- Purpose: a blue armour plate on the front of a toy robot's white forearm. It is decoration, but a child will pick at it.
- Datum: the upper of two holes in the floor of the forearm's recess; y runs up the arm.
- Holes: 2.5 mm across, 18 mm apart along y, open at the back 3 mm below the floor.
- Recess, symmetrical about the line of the holes. Half width 4.1 at y 9, 4.2 at 4, 5.6 at 3.5, 4.3 at −20.5 and 2.1 at −24.5. Its walls open outward by 1 degree.
- The round forearm around it rises about 3.7 mm above the floor at its fullest.
- The plate should stand clearly above that curve and look faceted.
- No fixing may be seen.
- 200,000 a year.

A second colour with crisp facets is cheapest as a separate moulding, here in blue ABS like the arm's other coloured pieces.

Two 2.4 mm pegs, 3 mm long, fit the holes with 0.1 mm of play for cement. They end flush with the back of the holes, so nothing shows outside. The outline is 0.1 mm inside the recess at the floor and about 0.2 mm at the rim, which leaves no edge wide enough for a fingernail.

The top is a flat strip between two 35 degree bevels. It rises to 5.8 mm above the floor, about 2 mm over the forearm's curve. A groove 1 mm wide and 0.45 mm deep crosses it.

Solid, the plate would be nearly 6 mm thick and would sink. I core it from below to a 1.6 mm roof and run the pegs up into that roof. A plain rectangular core falls short: it stops 4.5 mm before the lower tip and leaves a lump up to 3.6 mm thick there, and its straight sides leave walls up to 2.6 mm thick where the plate is widest. Both would still sink, so the core's outline follows the plate's, 1.4 mm inside it. Solid pegs are too thick as well: 2.4 mm under a 1.6 mm roof, they would each leave a dimple in the flat top. So they are crosses of 0.9 mm ribs, still 2.4 mm across. The gate is on the tip of the upper peg, hidden once the plate is fitted.

The model, in build123d:

```python
"""Forearm panel. The brief's datum lies at (0, -18, 11.6) here; Y runs up the arm and Z out of the recess."""

import math
from build123d import *

WALL = 1.4
CORE_DRAFT = 0.6  # degrees, of a prism for which no other draft is given
FAR = 30  # a height well above the plate's top
PEG_D, PEG_L, PEG_RIB = 2.4, 3, 0.9  # each peg is a cross of two ribs, which leaves no dimple in the flat top
LEAD_IN = 0.3
PANEL = [(2, -42.5), (4.2, -38.5), (5.5, -14.5), (4.1, -14), (4, -9)]
PANEL_ROOF = [(-43, 1.2, 13.9), (-38.5, 1.9, 16.1), (-27, 2, 17.4), (-21, 3.9, 17.3), (-14.6, 4.2, 16.7), (-14, 3.1, 16), (-8.5, 3, 14.9)]  # along, the flat top's half width, height
PANEL_SEAT, PANEL_BEVEL, PANEL_PEGS, PANEL_GROOVE = 11.6, 35, (-18, -36), -27.7


def rod(x, y, z0, z1, d, draft=0.0):
    """A round along Z, d across at z0; it narrows toward z1 by the draft."""
    plane, long = Plane((x, y, z0), x_dir=(1, 0, 0), z_dir=(0, 0, z1 - z0)), abs(z1 - z0)
    return Solid.make_cone(d / 2, d / 2 - long * math.tan(math.radians(draft)), long, plane) if draft else Solid.make_cylinder(d / 2, long, plane)


def peg(x, y, z0, z1, d, draft=0.0):
    """The same with a lead-in at z1."""
    body = rod(x, y, z0, z1, d, draft)
    return body.chamfer(LEAD_IN, None, [body.edges().filter_by(GeomType.CIRCLE).sort_by(Axis.Z)[-1 if z1 > z0 else 0]])


def rect(x0, x1, y0, y1):
    (x0, x1), (y0, y1) = sorted((x0, x1)), sorted((y0, y1))
    return [(x0, y0), (x1, y0), (x1, y1), (x0, y1)]


def both(points):
    """An outline from its +X half."""
    return [*points, *[(-x, y) for x, y in reversed(points)]]


def outline(points, grow=0.0, radius=0.0):
    """A closed outline through the points, moved outward by grow, with round corners."""
    corners = [Vector(p) for p in points]
    if sum(a.cross(b).Z for a, b in zip(corners, corners[1:] + corners[:1])) < 0:
        corners.reverse()
    ways = [(b - a).normalized() for a, b in zip(corners, corners[1:] + corners[:1])]
    moved = [p + Vector(a.Y + b.Y, -a.X - b.X) * (grow / (1 + a.dot(b))) for p, a, b in zip(corners, ways[-1:] + ways, ways)]
    face = Face(Wire.make_polygon(moved))
    return (face.fillet_2d(radius, face.vertices()) if radius else face).outer_wire()


def prism(points, z0, z1, draft=CORE_DRAFT, grow=0.0, radius=0.0):
    """An outline at z0 drawn to z1; it narrows on the way by the draft."""
    start = outline(points, grow, radius).moved(Pos(0, 0, z0))
    if not draft:
        return Solid.extrude(Face(start), (0, 0, z1 - z0))
    return Solid.make_loft([start, outline(points, grow - abs(z1 - z0) * math.tan(math.radians(draft)), radius).moved(Pos(0, 0, z1))], ruled=True)


def panel_roof(drop=0.0):
    """All that lies under the panel's flat top and its two bevels."""
    fall = math.tan(math.radians(PANEL_BEVEL))
    halves = [(y, [(half + 8, top - drop - 8 * fall), (half, top - drop)]) for y, half, top in PANEL_ROOF]
    return Solid.make_loft([Wire.make_polygon([(x, y, z) for x, z in both([(half[0][0], 0), *half])]) for y, half in halves], ruled=True)


with BuildPart() as panel:
    add(prism(both(PANEL), PANEL_SEAT, FAR, 1) & panel_roof())
    add(prism(rect(-6, 6, PANEL_GROOVE - 0.5, PANEL_GROOVE + 0.5), PANEL_SEAT, FAR, 0).cut(panel_roof(0.45)), mode=Mode.SUBTRACT)
    add(prism(both(PANEL), PANEL_SEAT - 1, FAR, 1, grow=-WALL) & panel_roof(WALL + 0.2), mode=Mode.SUBTRACT)  # the core leaves an even wall all round
    for y, top in zip(PANEL_PEGS, (4.6, 4)):
        ribs = rect(-PEG_D, PEG_D, y - PEG_RIB / 2, y + PEG_RIB / 2), rect(-PEG_RIB / 2, PEG_RIB / 2, y - PEG_D, y + PEG_D)
        add([peg(0, y, PANEL_SEAT + top, PANEL_SEAT - PEG_L, PEG_D) & prism(rib, 0, FAR, 0) for rib in ribs])

result = panel.part
```
